- Lower half of a folding quadcopter's body; it carries four arms, the battery and a camera module.
- Datum: floor under the feet z 0, centre between the rotors, nose toward -y. Sizes in mm.
- Arms: axes at x ±55, y ±70; bore 6.7, underside z 25.3. Front arms fold 124°, rear 136°. A sprung bump at radius 9.5 reaches down to z 24.45 and must click at both ends.
- Upper shell: seam z 29.5, rising to 35.5 at the nose; eight 1.4 screws and one 2 mm screw per arm axis, driven from below.
- Battery: 32 wide, underside z 21, front end y -14; enters from the tail. Its barb hooks at y 42.6, below z 18.2.
- Camera module: 33.8 wide, y -73.9 to -25.7, top z 20; two 1.4 screws at x ±19.2, y -58, from below. Its camera tilts ahead of it about y -83.5, z 18.5, and needs room up to z 29.4, where this piece stops it.
- Battery tunnel: feet z 30; four 1.4 screws at x ±20.2, y -7 and 24, from above.
- Switch board: 27 x 20, z 16.2 to 17.2; four 1.4 screws at x ±11, y 26 and 37.2, from above. Under it two 5.8 buttons at x ±7.4, y 32, and a status light between them.
- Satellite receiver: 22 square, centre y -62, board's underside z 37.
- Belly window: 13 x 6.6, centre y -18.3.
- Video lead: its plug goes up through the roof over the camera module at x 2.5, y -32.2.
- Memory card: left side, y -45.5, z 15.3.
- Load: 22 N upward, 41 outside one arm axis.
- 100,000 a year, used dry.

Nearly everything in the drone locates on this piece, so I make it one ABS moulding with 1.1 mm walls and put the interfaces into it as ribs and posts. Each arm turns on a 6.4 mm post, 0.15 mm clear of its bore at the tip, and rests on two crossed ribs that stand 0.15 mm above the cheek, so only the bump rubs on the cheek itself. The walls at the ends of each fork gap are the arm's stops. Notches with 35° flanks lie slightly beyond them, and the bump pulls the arm home.

The battery runs on two rails with 0.25 mm of play, and two ribs up to z 28 stop it in a crash. A short cross wall at y 42.6 catches its barb. The body bosses have sockets 0.8 mm deep that centre the upper shell. All of this draws straight out of the mould; only the funnel to the memory card needs a slide.

The model, in CadQuery:

```python
"""Lower shell."""

import math
import cadquery as cq

DRAFT, PIN_DRAFT = 1.0, 0.6
WALL = 1.1
PLAY = 0.15  # between mouldings that move on each other
ELBOW_X, ELBOW_Y, SWEEP = 55, 70, 33
FRONT_FOLD, REAR_FOLD = 124, 136
CORNERS = {"front left": (1, -1), "front right": (-1, -1), "rear left": (1, 1), "rear right": (-1, 1)}
SCREWS = {1.4: (2.7, 1.16, 1.1, 1.6, 2.9, 4.8, 3.1), 2: (3.8, 1.66, 1.6, 2.2, 4.2, 6.4, 4.6)}
_, _, PILOT, _, _, CUP, STUD = SCREWS[1.4]
SEAT = 1.2  # plastic under a screw's head
PLAN = [(9.5, -101, 40), (18.6, -100, 1.5), (32.2, -82.5, 2), (35.7, -32, 1.5), (25.5, -18.5, 3), (24.7, 28, 30), (22, 61.5, 2), (17.5, 65, 1.5)]  # left half, at the seam
SHOULDER_ROOT, WAIST_ROOT = (18.7, -9.5, 1.5), [(29.5, -83), (29.5, -28), (25.6, -23)]  # where shoulders and waist run into each other
SEAM_Z, NOSE_SEAM = 29.5, [(-99, 35.5), (-85.5, 29.5)]
UNDER_Z, SHOULDER_Z, BELLY_Z = 20.4, 19.6, 11
CHIN = [(-104, 32, 41), (-93, 28, 36.5), (-82, 22.6, 30.5), (-71, 18.4, 24), (-60, 16.3, 18.6)]  # y, height in the middle and at the sides
KEEL = [(-84, [(19, 11), (21.8, 11), (22, 15), (22, 23), (26, 28)]),  # y, and the poles of the flank from the belly up
        (-66, [(20.2, 11), (22.8, 11), (22.2, 15), (22.5, 19), (28.5, 21.2)]),
        (-33, [(20, 11), (22.8, 11), (22.4, 15), (23, 19), (28.5, 21.2)]),
        (-16, [(19.5, 11), (23, 11), (23.3, 14), (24.5, 17.5), (26.5, 21.2)]),
        (31, [(18, 11), (21.8, 11), (22.2, 14), (23.6, 17.5), (25.8, 21.2)]),
        (64, [(15.5, 11), (17.3, 11), (17.6, 14), (18, 17.5), (18.6, 21.2)])]
RAMP_Y, RAMP_ANGLE, FLOOR_END = 39, 25, 59
KEEL_FRONT = [(-81, 32), (-80, 22, 8), (-76.5, BELLY_Z, 2.5)]  # it meets the chin in a crease
BAY_X, BAY_END, BAY_Z = 17.45, -25.3, 20  # pocket for the belly module
NOTCH_END, NOTCH_Z = -71.5, 29.4  # room for the camera
STUB_R = 10.3
STUB_TAPER = 3
STUB_LENGTH = 50
GUSSET_AT, GUSSET_SLOPE, GUSSET_INSET, GUSSET_X = 38, 10, 0.9, 19.5  # facet under each rear stub: where it starts from the elbow, and where it is lost in the keel
BODY_SCREWS = [(15.2, -93, 35), (28.8, -42, 30), (20.4, 5.3, 30), (22.3, 55.5, 30)]  # x, y, height at which the bosses meet
SPIGOT = 0.8  # the upper posts stand this deep in the lower bosses
DRAINS, DRAIN_D = (17.5, 1.6), 2.2
CARD_Y, CARD_Z, CARD_MOUTH = -45.5, 15.3, (14, 5.6)  # the way to the micro SD card, 11 wide, in the keel's left flank
PANE_Y, PANE = -18.3, (13, 6.6, 1.4)  # belly window
DIMPLES, DIMPLE_D = (11, 16.3), 1.3
BUTTON_X, BUTTON_Y, BUTTON_D, STATUS_D = 7.4, 32, 5.8, 2.2
PACK_X, PACK_Y, PACK_Z, PACK_PLAY = 16, (-14, 65), (21, 39.5), 0.25
LATCH_R = 10
LATCH_Y = 61.3
CATCH_Y = 42.6
CATCH_Z = 18.2
FINGER_W = 8
PACK_STOP_X = 9.3
PACK_STOP_Z = 28
TUNNEL_FOOT = 30
TUNNEL_EARS = [(20.2, -7), (20.2, 24)]
RAIL_X, RIB = 14.5, 1.0
BOARD = 1.0
SWITCH_AT = (0, 29.5, 17.2)
SWITCH_HOLES = [(11, -3.5), (11, 7.7)]
RECEIVER, RECEIVER_Y, RECEIVER_Z = 22, -62, 37
LEAD_HOLE = (2.5, -32.2, 6.4)  # a plug passes through it
EAR_X = 19.2
EAR_Y = -58
ARM_R, ARM_TAPER, ARM_Z, HEEL = 10, 2, (25.3, 34.1), 5.7
DETENT_R, DETENT, DETENT_PRELOAD, BUMP_W, BUMP_FLANK = 9.5, 0.7, 0.05, 1, 35  # at each stop the bump still stands on its notch's flank
ELBOW_SEAT = 10.4
ACROSS = cq.Location(cq.Plane.named("YZ"))


def sin(degrees):
    return math.sin(math.radians(degrees))


def cos(degrees):
    return math.cos(math.radians(degrees))


def tan(degrees):
    return math.tan(math.radians(degrees))


def pairs(points):
    """Each point, and its mirror image on the right side."""
    return [(side * p[0], *p[1:]) for p in points for side in (1, -1)]


def both(half):
    """A whole outline from its +x half."""
    return [*half, *((-p[0], *p[1:]) for p in reversed(half))]


def rect(x0, x1, y0, y1, r=0):
    return [(x0, y0, r), (x1, y0, r), (x1, y1, r), (x0, y1, r)]


def centred(width, length, r=0, x=0, y=0):
    return rect(x - width / 2, x + width / 2, y - length / 2, y + length / 2, r)


def several(shapes):
    """A workplane that holds all these shapes."""
    return cq.Workplane().newObject(shapes)


def turn_z(angle):
    return cq.Location((0, 0, 0), (0, 0, 1), angle)


def corners(points):
    """Each corner with the directions in which the outline comes and goes."""
    for a, b, c in zip([points[-1], *points[:-1]], points, [*points[1:], points[0]]):
        before, here, after = (cq.Vector(p[0], p[1]) for p in (a, b, c))
        yield here, (b[2] if len(b) > 2 else 0), (here - before).normalized(), (after - here).normalized()


def shifted(points, inset):
    """The outline moved inward."""
    moved = []
    for p, r, u, v in corners(points):
        p = p + cq.Vector(-u.y - v.y, u.x + v.x) * (inset / (1 + u.dot(v)))
        moved.append((p.x, p.y, r and max(r - math.copysign(1, u.cross(v).z) * inset, 0.3)))
    return moved


def outline(points, inset=0):
    """A closed wire through the corners, rounded where they have a radius."""
    turns = []
    for p, r, u, v in corners(shifted(points, inset)):
        half = math.degrees(u.getAngle(v)) / 2
        turns.append((p - u * (r * tan(half)), p + (v - u).normalized() * (r / cos(half) - r) if r else None, p + v * (r * tan(half))))
    edges = []
    for (start, crown, end), following in zip(turns, [*turns[1:], turns[0]]):
        if crown is not None:
            edges.append(cq.Edge.makeThreePointArc(start, crown, end))
        edges.append(cq.Edge.makeLine(end, following[0]))
    return cq.Wire.assembleEdges(edges)


def drafted(shape, z0, z1, inset=0, draft=DRAFT, widest=None):
    """A solid from z0 to z1 that narrows toward z1. shape: corners, or a function of the inset; it has its size at "widest" (z0 if left out)."""
    wire = shape if callable(shape) else lambda i: outline(shape, i)
    slope, base = math.copysign(1, z1 - z0) * tan(draft), z0 if widest is None else widest
    if not draft:
        face = cq.Face.makeFromWires(wire(inset).moved(cq.Location((0, 0, z0))))
        return cq.Solid.extrudeLinear(face, cq.Vector(0, 0, z1 - z0))
    return cq.Solid.makeLoft([wire(inset + slope * (z - base)).moved(cq.Location((0, 0, z))) for z in sorted((z0, z1))], True)


def prism(points, z0, z1, inset=0):
    return drafted(points, z0, z1, inset, 0)


def across(profile, x0, x1, inset=0):
    """A (y, z) outline drawn out along x."""
    return prism(profile, x0, x1, inset).moved(ACROSS)


def post(x, y, d, root, tip, draft=PIN_DRAFT):
    """A round boss or core pin, d across at its tip."""
    plane, length = cq.Plane((x, y, root), (0.6, 0.8, 0), (0, 0, tip - root)), abs(tip - root)
    pin = cq.Solid.makeCone(d / 2 + length * tan(draft), d / 2, length) if draft else cq.Solid.makeCylinder(d / 2, length)
    return pin.moved(cq.Location(plane))


def rod(x, y, d, z0, z1):
    return post(x, y, d, z0, z1, 0)


def rib(points, root, tip):
    """A rib that has this outline at its tip."""
    return drafted(points, root, tip, draft=PIN_DRAFT, widest=tip)


def pilot(x, y, mouth, floor, d=PILOT):
    """The cored hole for a tapping screw, with its lead-in."""
    way = math.copysign(1, floor - mouth)
    return post(x, y, d, mouth - way * 0.1, floor, 0.3).fuse(post(x, y, d - 0.2, mouth - way * 0.1, mouth + way * 0.3, 40))


def counterbore(x, y, mouth, seat, size=1.4, through=SEAT):
    """The recess for a screw's head, and the hole through its seat."""
    _, _, _, clear, recess, _, _ = SCREWS[size]
    way = math.copysign(1, seat - mouth)
    return post(x, y, recess, mouth, seat).fuse(rod(x, y, clear, seat - way, seat + way * (through + 0.1)))


def turned(profile):
    """A solid of revolution about z from an (r, z) outline."""
    return cq.Workplane("XZ").polyline(profile).close().revolve(360, (0, 0, 0), (0, 1, 0)).val().moved(turn_z(180))


def rim_eased(solid, radius, way):
    """The solid with the edge round its top (way 1) or its underside (-1) rounded."""
    edges = [e for f in solid.Faces() if f.normalAt().z * way > 0.5 for e in f.Edges()]
    return solid.fillet(radius, [e for e in edges if sum(e.isSame(other) for other in edges) == 1])


def edges_at(solid, z):
    return [e for e in solid.Edges() if abs(e.positionAt(0.2).z - z) + abs(e.positionAt(0.7).z - z) < 1e-4]


def eased(solid, radius, z):
    """The solid with its edges at that height rounded."""
    return solid.fillet(radius, edges_at(solid, z))


def hand(corner):
    """1 where the arm folds counter-clockwise and its rotor turns clockwise, seen from above; else -1."""
    return -CORNERS[corner][0] * CORNERS[corner][1]


def fold(corner):
    return FRONT_FOLD if CORNERS[corner][1] < 0 else REAR_FOLD


def elbow(corner):
    side, end = CORNERS[corner]
    return cq.Location((side * ELBOW_X, end * ELBOW_Y, 0), (0, 0, 1), math.degrees(math.atan2(end * sin(SWEEP), side * cos(SWEEP))))


def at_stubs(feature):
    """feature(fold angle), drawn in the arm's frame, at all four stubs."""
    return [(feature(fold(c)) if hand(c) > 0 else feature(fold(c)).mirror("XZ")).moved(elbow(c)) for c in CORNERS]


SWITCH_SCREWS = [(x, y + SWITCH_AT[1]) for x, y in pairs(SWITCH_HOLES)]
BUMP_Z = ARM_Z[0] - PLAY - DETENT


def ramp(y):
    """Height of the belly where it rises to the tail."""
    return BELLY_Z + (y - RAMP_Y) * tan(RAMP_ANGLE)


def above_seam():
    return across([(-150, NOSE_SEAM[0][1]), *NOSE_SEAM, (150, SEAM_Z), (150, 90), (-150, 90)], -120, 120)


def stub_outline(inset):
    r = STUB_R - inset
    tip, root = (r * sin(STUB_TAPER), r * cos(STUB_TAPER)), (inset - STUB_LENGTH, r / cos(STUB_TAPER) + (STUB_LENGTH - inset) * tan(STUB_TAPER))
    flipped = lambda p: (p[0], -p[1])
    return cq.Wire.assembleEdges([
        cq.Edge.makeThreePointArc(cq.Vector(*flipped(tip)), cq.Vector(r, 0), cq.Vector(*tip)),
        cq.Edge.makeLine(cq.Vector(*tip), cq.Vector(*root)),
        cq.Edge.makeLine(cq.Vector(*root), cq.Vector(*flipped(root))),
        cq.Edge.makeLine(cq.Vector(*flipped(root)), cq.Vector(*flipped(tip))),
    ])


def stubs(inset, end, edge):
    """The four stubs from just past the seam to their flat face at "end"."""
    way = math.copysign(1, end - SEAM_Z)
    stub = drafted(stub_outline, SEAM_Z - way * 1.5, end - way * inset, inset, widest=SEAM_Z)
    stub = eased(stub, edge - inset, end - way * inset) if edge - inset > 0.2 else stub
    return [stub.moved(elbow(c)) for c in CORNERS]


def fork(end):
    """The gap between the cheeks: one wall's end is the open stop, the other's the folded stop."""
    def gap(angle):
        flank = [(x, ARM_R / cos(ARM_TAPER) - x * tan(ARM_TAPER)) for x in (34, 0)]
        flank = [(x * cos(angle) - y * sin(angle), x * sin(angle) + y * cos(angle)) for x, y in flank]
        return drafted([(-HEEL, -14), (14, -14), (14, 24), *flank, (-HEEL, -6)], SEAM_Z + 0.5, end, widest=SEAM_Z)
    return at_stubs(gap)


def chin(inset):
    """All that lies above the underside of nose and shoulders."""
    sections = []
    for y, middle, side in CHIN:
        poles = [cq.Vector(x, y, z + 1.2 * inset) for x, z in ((-42, side), (-29, middle), (-21, middle), (21, middle), (29, middle), (42, side))]
        sides = cq.Wire.makePolygon([poles[-1], cq.Vector(42, y, 5), cq.Vector(-42, y, 5), poles[0]])
        sections.append(cq.Wire.assembleEdges([cq.Edge.makeBezier(poles), *sides.Edges()]))
    return prism(rect(-40, 40, -103, 0), SHOULDER_Z + inset, 50).cut(cq.Solid.makeLoft(sections)).clean()


def keel(inset):
    sections = []
    for y, flank in KEEL:
        half = shifted(both([*flank, (flank[-1][0] + 0.5, 34)]), inset)[:len(flank) + 1]
        left = [cq.Vector(x, y, z) for x, z, _ in half]
        right = [cq.Vector(-p.x, p.y, p.z) for p in reversed(left)]
        top = cq.Wire.makePolygon([*left[-2:], *right[:2]])
        sections.append(cq.Wire.assembleEdges([cq.Edge.makeBezier(left[:-1]), *top.Edges(), cq.Edge.makeBezier(right[1:]), cq.Edge.makeLine(right[-1], left[0])]))
    ends = [*KEEL_FRONT, (RAMP_Y, BELLY_Z, 6), (62, ramp(62)), (62, KEEL_FRONT[0][1])]
    return cq.Solid.makeLoft(sections, True).intersect(across(ends, -40, 40, inset)).clean()


def gussets(inset):
    """The shallow facets by which the rear stubs' undersides run into the keel."""
    over_slope = prism(centred(40, 40), inset, 20).moved(cq.Location((-GUSSET_AT, 0, UNDER_Z), (0, 1, 0), -GUSSET_SLOPE))
    web = drafted(stub_outline, UNDER_Z + inset + 0.5, BELLY_Z, inset + GUSSET_INSET, widest=UNDER_Z).intersect(over_slope)
    left = web.moved(elbow("rear left")).intersect(drafted(rect(GUSSET_X - 2 * inset, 60, 0, 80), 30, BELLY_Z, widest=UNDER_Z))
    return [left, left.mirror("YZ")]


def lower_form(inset):
    bay = [drafted(rect(-BAY_X, BAY_X, -110, end, 2), 5, top + inset, -inset, widest=BELLY_Z) for end, top in ((BAY_END, BAY_Z), (NOTCH_END, NOTCH_Z))]
    shoulders = (
        cq.Workplane(obj=drafted(both([*PLAN[:4], SHOULDER_ROOT]), 44, 8, inset, widest=SEAM_Z))
        .intersect(several([chin(inset)]))
        .solids().val()
    )
    waist = (
        cq.Workplane(obj=keel(inset))
        .union(several([prism(rect(-40, 40, 0, 80), UNDER_Z + inset, 35)]))
        .intersect(several([drafted(both([*WAIST_ROOT, *PLAN[5:]]), 33, 8, inset, widest=SEAM_Z)]))
    )
    return (
        cq.Workplane(obj=shoulders if inset else rim_eased(shoulders, 1.3, -1))
        .union(waist)
        .union(several(stubs(inset, UNDER_Z, 0.6)))
        .union(several(gussets(inset)))
        .cut(several(bay))
        .val().Solids()[0]
    )


def tail_opening():
    """The mouth of the battery bay."""
    half = PACK_X + PACK_PLAY
    mouth = drafted(rect(-half, half, FLOOR_END, 75), SEAM_Z + 1, 15, widest=PACK_Z[0])
    return mouth.fuse(across(rect(50, 75, PACK_Z[0] - PACK_PLAY, 25), -half + 0.1, half - 0.1))


def card_mouth():
    """The funnel from the keel's flank to the memory card, with room for a fingernail."""
    return drafted(centred(*CARD_MOUTH, 1.5, CARD_Y, CARD_Z), BAY_X + 9, BAY_X - 0.5, draft=3, widest=BAY_X).moved(ACROSS)


def detent_wedge(z0, z1):
    """The section of the bump, and of its notches, between two heights."""
    half = lambda z: BUMP_W / 2 + (z - BUMP_Z) / tan(BUMP_FLANK)
    return both([(half(z0), z0, 0.3), (half(z1), z1)])


def detent_notches(angle):
    """Each lies a little beyond its stop, so that the bump draws the arm against the stop."""
    notch, beyond = across(detent_wedge(BUMP_Z - 0.2, ARM_Z[0]), DETENT_R - 2, DETENT_R + 2), DETENT_PRELOAD / tan(BUMP_FLANK)
    return notch.moved(cq.Location((0, -beyond, 0))).fuse(notch.moved(turn_z(angle) * cq.Location((0, beyond, 0))))


_, _, _, _, _, elbow_post, _ = SCREWS[2]
cheek_top, pack_floor, switch_seat = ARM_Z[0] - PLAY, PACK_Z[0] - PACK_PLAY, SWITCH_AT[2] - BOARD
elbows = pairs([(ELBOW_X, -ELBOW_Y), (ELBOW_X, ELBOW_Y)])
track = turned([(DETENT_R - 0.8, UNDER_Z), (DETENT_R + 0.45, UNDER_Z), (DETENT_R + 0.35, cheek_top), (DETENT_R - 0.7, cheek_top)])
edge = RECEIVER / 2

inside = (
    cq.Workplane()
    .union(several([post(x, y, CUP, 8, z + SPIGOT) for x, y, z in pairs(BODY_SCREWS)]))
    .union(several([eased(post(x, y, elbow_post, UNDER_Z, SEAM_Z), 0.4, SEAM_Z) for x, y in elbows] + [track.moved(cq.Location((x, y, 0))) for x, y in elbows]))
    .union(several([rib(centred(ELBOW_SEAT, RIB), UNDER_Z, ARM_Z[0]).moved(elbow(c) * turn_z(turn)) for c in CORNERS for turn in (0, 90)]))  # the arms turn on these
    .union(several([post(x, y, STUD, 8, TUNNEL_FOOT) for x, y in pairs(TUNNEL_EARS)] + [post(x, y, STUD, 8, switch_seat) for x, y in SWITCH_SCREWS]))
    .union(several([rib(centred(RIB, 64, x=x, y=21), 8, pack_floor) for x in (RAIL_X, -RAIL_X)]))  # the battery's rails
    .union(several([rib(centred(10, RIB, x=x, y=y), 8, pack_floor) for x, y in pairs([(RAIL_X + 5, y) for _, y in TUNNEL_EARS])]))
    .union(several([rib(centred(4, RIB, x=x, y=y), 8, SEAM_Z - 0.5) for x, y in pairs([(BODY_SCREWS[2][0] + 3.7, BODY_SCREWS[2][1])])]))  # webs from the waist's bosses to the wall
    .union(several([rib(rect(x - RIB / 2, x + RIB / 2, BAY_END + 0.3, PACK_Y[0]), 8, PACK_STOP_Z) for x in (PACK_STOP_X, -PACK_STOP_X)]))  # they stop the battery in a crash
    .union(several([rib(centred(12, CARD_MOUTH[0] + 2 * WALL + 0.3, x=BAY_X + 6.3, y=CARD_Y), 8, CARD_Z + CARD_MOUTH[1] / 2 + WALL + 0.2)]))  # the walls round the card's funnel
    .union(several([rib(centred(FINGER_W + 2, 1.2, y=CATCH_Y + 0.6), 8, CATCH_Z), rib(centred(RIB, 9, y=CATCH_Y + 4.8), 8, CATCH_Z)]))  # the latch rides this rail and catches behind its end
    .union(several([post(x, y, 3.6, 8, BELLY_Z + 6.2) for x, y in pairs([(EAR_X + 0.2, EAR_Y)])]))
    .union(several([rib(centred(RIB, RECEIVER + 3, x=x, y=RECEIVER_Y), BAY_Z, RECEIVER_Z + 1) for x in (edge - 1, 1 - edge)]))
    .intersect(cq.Workplane(obj=lower_form(WALL / 2)).union(several([post(x, y, 8, SEAM_Z, 40) for x, y, _ in pairs(BODY_SCREWS[1:])])))
    .cut(several([prism(centred(RECEIVER + 2, RECEIVER + 0.2, y=RECEIVER_Y), RECEIVER_Z, 45)]))
)

belly_holes = (
    cq.Workplane("XY", origin=(0, 0, BELLY_Z - 1))
    .pushPoints(pairs([(BUTTON_X, BUTTON_Y)])).circle(BUTTON_D / 2 + PLAY)
    .pushPoints([(0, BUTTON_Y)]).circle(STATUS_D / 2)
    .pushPoints(pairs([DRAINS])).circle(DRAIN_D / 2)
    .extrude(WALL + 1.6)
)

shell = (
    cq.Workplane(obj=lower_form(0))
    .cut(several([above_seam().cut(prism(rect(-BAY_X - 3, BAY_X + 3, NOSE_SEAM[1][0] - 5, NOTCH_END + 3), NOTCH_Z, NOTCH_Z + 2)), lower_form(WALL)]))  # the roof over the camera stays
    .cut(several([*fork(cheek_top), tail_opening()]))
    .union(inside)
    .cut(several([*at_stubs(detent_notches), card_mouth()]))
    .cut(several([rod(0, LATCH_Y, 2 * (LATCH_R + 0.3), 10, 25)]))  # the latch lies in this notch
    .cut(several([counterbore(x, y, 8, z - SEAT) for x, y, z in pairs(BODY_SCREWS)] + [counterbore(x, y, UNDER_Z - 1, SEAM_Z - SEAT, 2) for x, y in elbows]))
    .cut(several([post(x, y, STUD + 0.1, z + SPIGOT + 0.1, z, 8) for x, y, z in pairs(BODY_SCREWS)]))
    .cut(several([pilot(x, y, TUNNEL_FOOT, TUNNEL_FOOT - 5) for x, y in pairs(TUNNEL_EARS)] + [pilot(x, y, switch_seat, switch_seat - 3.5) for x, y in SWITCH_SCREWS]))
    .cut(several([pilot(x, y, BELLY_Z, BELLY_Z + 5.2) for x, y in pairs([(EAR_X, EAR_Y)])]))
    .cut(belly_holes)
    .cut(several([prism(centred(PANE[0] + 0.1, PANE[1] + 0.1, PANE[2], y=PANE_Y), BELLY_Z - 1, BELLY_Z + WALL + 0.6)]))
    .cut(several([rod(x, y, DIMPLE_D, BELLY_Z - 1, BELLY_Z + 0.2) for x, y in pairs([(x, PANE_Y) for x in DIMPLES])]))
    .cut(several([rod(*LEAD_HOLE[:2], LEAD_HOLE[2], BAY_Z - 1, BAY_Z + 2)]))  # the video lead's way
)

result = shell
```
